Inside a servo's gearbox, this wheel takes drive from a small pinion and turns another pinion fixed above it. A fixed plastic tower stands in its middle.

Datum: the wheel's underside on its axis, z up, mm.

- Tower: 6.8 across up to z 1.2, then 4.2 across up to z 3.4.
- Driving pinion: 12 teeth, module 0.3, 20°, shift +0.4, centres 9.0, teeth from z −0.5 to 1.4.
- Driven pinion, same axis: starts at z 3.55. Its lowest 2.2 has 14 teeth of module 0.3, shift +0.4, turned to 4.3 across, and is this wheel's only support.
- On the driving pinion's axis, another pinion 5.92 across starts at z 2.0, and a wheel 14.16 across at z 6.3.

Torque is 0.15 N m at stall, speed up to 1,090 rpm, greased. We build 30,000 servos a year with one each.

The teeth are needed low down and the only support is above the tower, so the wheel becomes a bell. A 7.5 mm bore clears the tower's side by at least 0.35 mm, and a hub at the top grips the pinion over its full 2.2 mm. The hub's underside, at z 3.55, is only 0.15 mm above the tower's top, so the wheel and its pinion can sink no further than that.

At 9.0 mm centres, 48 teeth of module 0.3 suit the 12-tooth pinion. The rim is 14.76 mm across and would hit the upper pinion, so the toothed part is only 1.5 mm high. Above it the bell narrows to 10 mm, which passes that pinion with 1.04 mm to spare. Its top at z 5.75 stays under the other wheel.

The tooth force is 0.15 / 0.0072 = 21 N on a narrow face. Flank stress is estimated at 1,050 MPa at stall, too much for brass, so I use toughened 42CrMo4; wear is to be tested. It is turned from bar, broached and hobbed. The broached hole is 4.28 mm across, a 0.02 mm press on the pinion's teeth.

CAD program (CadQuery, mm):

```python
"""Second gear wheel."""

from math import acos, cos, degrees, pi, radians, sin, tan
import cadquery as cq

EDGE_R = 0.3
MESH_2 = (0.3, 12, 48)
MESH_3 = (0.3, 14, 46)
SHIFT, PRESSURE_ANGLE = 0.4, 20  # pinions shifted out, wheels in
BACKLASH = 0.06
Z_WHEEL_2 = 24.6
FACE_2 = 1.5
Z_PINION_2 = 28.15
SEAT_2_D = 4.3
SEAT_2_L = 2.2
BELL_D, BELL_BORE = 10.0, 7.5  # the bell covers the fixed tower
SEAT_PRESS, SEAT_RELIEF = 0.02, 0.2  # a pinion's stub teeth are a light press in its wheel


def polar(r, angle):
    return r * cos(radians(angle)), r * sin(radians(angle))


def tip_d(module, teeth, shift):
    return module * (teeth + 2 + 2 * shift)


def root_d(module, teeth, shift):
    return module * (teeth - 2.5 + 2 * shift)


def toothed(module, teeth, shift, backlash=0, tip=None, root=None):
    """Section of an involute gear, with a tooth on +x."""
    alpha = radians(PRESSURE_ANGLE)
    base = module * teeth / 2 * cos(alpha)
    top, bottom = (tip or tip_d(module, teeth, shift)) / 2, (root or root_d(module, teeth, shift)) / 2
    start = bottom if base < bottom + 0.02 else base

    def half(r):
        roll = acos(min(base / r, 1))
        return degrees((pi / 2 + 2 * shift * tan(alpha) - backlash / module) / teeth + tan(alpha) - alpha - tan(roll) + roll)

    step, middle = 360 / teeth, (start + top) / 2
    section = cq.Workplane("XY").moveTo(*polar(bottom, -half(start)))
    for k in range(teeth):
        a = k * step
        if start > bottom:
            section = section.lineTo(*polar(start, a - half(start)))
        section = (
            section
            .threePointArc(polar(middle, a - half(middle)), polar(top, a - half(top)))
            .threePointArc(polar(top, a), polar(top, a + half(top)))
            .threePointArc(polar(middle, a + half(middle)), polar(start, a + half(start)))
        )
        if start > bottom:
            section = section.lineTo(*polar(bottom, a + half(start)))
        section = section.threePointArc(polar(bottom, a + step / 2), polar(bottom, a + step - half(start)))
    return section.close()


def stub_hole(mesh, seat_d):
    """The toothed hole of a wheel, for the pinion of the next mesh."""
    module, teeth, _ = mesh
    return toothed(module, teeth, SHIFT, tip=seat_d - SEAT_PRESS, root=round(root_d(module, teeth, SHIFT) + SEAT_RELIEF, 1))


inside = Z_PINION_2 - Z_WHEEL_2
result = (
    cq.Workplane("XY")
    .circle(BELL_D / 2)
    .extrude(inside + SEAT_2_L)
    .faces(">Z")
    .edges()
    .chamfer(EDGE_R)
    .union(toothed(MESH_2[0], MESH_2[2], -SHIFT, BACKLASH).extrude(FACE_2))
    .cut(cq.Workplane("XY").circle(BELL_BORE / 2).extrude(inside))
    .cut(stub_hole(MESH_3, SEAT_2_D).extrude(inside + SEAT_2_L))
)
```
